A light aeroplane's four small wheels have tyres with inner tubes, which don't go over a one-piece rim. Each wheel is therefore two of these parts, bolted face to face. Sizes are from that joint face and from the axle.

- Tyre: 215 × 55 mm, bead 107.5 mm across when free, 40 mm over both beads.
- One bearing 15 × 32 × 9 in each part, with its outer face 22 mm from the joint.
- Between the bearings' inner rings stands a spacer of 19.5 mm outside diameter.
- Three M5 bolts, 36 mm from the axle, join the two parts. On braked wheels they also carry a disc with 30 N m.
- The tube's valve, 6 mm thick, comes inward in the joint plane and turns out along the axle's direction, 36 mm from it.
- A hard landing puts 3.4 kN on one wheel.
- Wet runways. 48 a year, all alike.

Round, loaded and wanted 48 times a year: I turn it from 6061-T6, which stands the wet bare, and finish it on the mill.

The rim is 110 mm across, so the 107.5 mm bead grips it, and a 124 mm flange 20 mm out holds the bead sideways. The bearing's seat is 31.98 mm for a press fit and runs the full 9 mm of the ring. Behind it the bore narrows to 28 mm. That gives the outer ring a shoulder and clears the spacer.

Between the 42 mm boss and the rim everything is dished out down to a web of 4 mm at the joint. Half of 3.4 kN over the web at the boss, π × 42 × 4 = 528 mm², is about 3 MPa on average. Bending counts for far more: the bearing's middle stands 15.5 mm further out than the web's, and 1.7 kN × 15.5 mm is 26 N m. Round the boss that peaks at about 26,350 / (π × 21) = 400 N mm per mm of web, or 6 × 400 / 4² = 150 MPa, where 6061-T6 yields at about 275. On the 36 mm circle, with 77 of its 226 mm lost to holes, it is about 130 MPa, so three 20 mm holes can lighten the web further. They sit between the three bolt holes. Those are 5.5 mm wide and don't centre the halves, which could sit 0.5 mm out of line and keep the axle out. So each part has a stainless dowel pin, ISO 2338 3 × 10 m6, pressed 6 mm deep into its boss, and a 3.03 mm hole opposite, into which the other part's pin slides. Both stand 17.5 mm from the axle, with 2 mm of boss on either side, and take nothing from the web. I ream them in one setting with the bolt holes, after clocking the bearing's seat. That setting must hold the 35 mm between a part's two pin holes to 0.01 mm: two parts then differ by 0.02 mm at most, and the thickest m6 pin, 3.008 mm, leaves 0.022 mm, so any two go together. Within 0.02 mm of their places, and with 0.015 mm for the pin's play, the pins keep the bearings in line to 2 × 0.02 + 0.015 = 0.055 mm. Over the 35 mm between the bearings' middles that is about 5 minutes of arc, where such bearings take up to about 10; 0.5 mm would be 49.

From one of the 20 mm holes a slot, 8 mm wide and 4 mm deep, runs out through the rim. Two halves make a square way of 8 mm for the valve, which leaves through the hole.

The model, in CadQuery:

```python
"""Wheel half."""

import math
import cadquery as cq

CLEAR = {3: 3.4, 4: 4.5, 5: 5.5, 6: 6.6, 8: 9}  # clearance holes, ISO 273
RIM_D = 110
RIM_HALF = 20
FLANGE_D = 124
FLANGE_T = 3
WEB_HALF = 4
BEARING_D = 32
BEARING_W = 9
HUB_HALF = 22
BOSS_D = 42
WHEEL_BOLT_R = 36
WHEEL_HOLE_D = 20
VALVE_SLOT = 8
PIN_D = 3  # dowel pins ISO 2338 3 x 10 centre the halves on each other
PIN_R = 17.5
PIN_DEEP = 6


def polar(radius, degrees):
    return radius * math.cos(math.radians(degrees)), radius * math.sin(math.radians(degrees))


def barrel(diameter, z0, z1, at=((0, 0),)):
    return cq.Workplane("XY", origin=(0, 0, z0)).pushPoints(at).circle(diameter / 2).extrude(z1 - z0)


def turned(*outline):
    """A round piece from its half section, as (diameter, z)."""
    return (
        cq.Workplane("XZ")
        .polyline([(d / 2, z) for d, z in outline])
        .close()
        .revolve(360, (0, 0), (0, 1))
    )


WHEEL_BOLTS = [polar(WHEEL_BOLT_R, a) for a in (90, 210, 330)]
WHEEL_HOLES = [polar(WHEEL_BOLT_R, a) for a in (30, 150, 270)]
DISH_D = RIM_D - 8

seat, top = BEARING_D - 0.02, RIM_HALF + FLANGE_T

dish = (
    cq.Workplane("XY", origin=(0, 0, WEB_HALF))
    .circle(DISH_D / 2)
    .circle(BOSS_D / 2)
    .extrude(top)
)
valve_slot = (
    cq.Workplane("XY")
    .box(VALVE_SLOT, RIM_D - WHEEL_BOLT_R, VALVE_SLOT / 2, centered=(True, False, False))
    .translate((0, -RIM_D, 0))
)

result = (
    turned((28, 0), (RIM_D - 1, 0), (RIM_D, 0.5), (RIM_D, RIM_HALF), (FLANGE_D, RIM_HALF), (FLANGE_D, top - 0.5), (FLANGE_D - 1, top),
           (BOSS_D + 6, top), (BOSS_D + 6, HUB_HALF), (seat + 1, HUB_HALF),
           (seat, HUB_HALF - 0.5), (seat, HUB_HALF - BEARING_W), (28, HUB_HALF - BEARING_W))
    .cut(dish)
    .cut(barrel(CLEAR[5], 0, top, WHEEL_BOLTS))
    .cut(barrel(WHEEL_HOLE_D, 0, top, WHEEL_HOLES))
    .cut(barrel(PIN_D - 0.01, 0, PIN_DEEP, [(PIN_R, 0)]))  # its own pin is pressed in here
    .cut(barrel(PIN_D + 0.03, 0, PIN_DEEP, [(-PIN_R, 0)]))  # the other half's pin slides in here
    .cut(valve_slot)
)
```
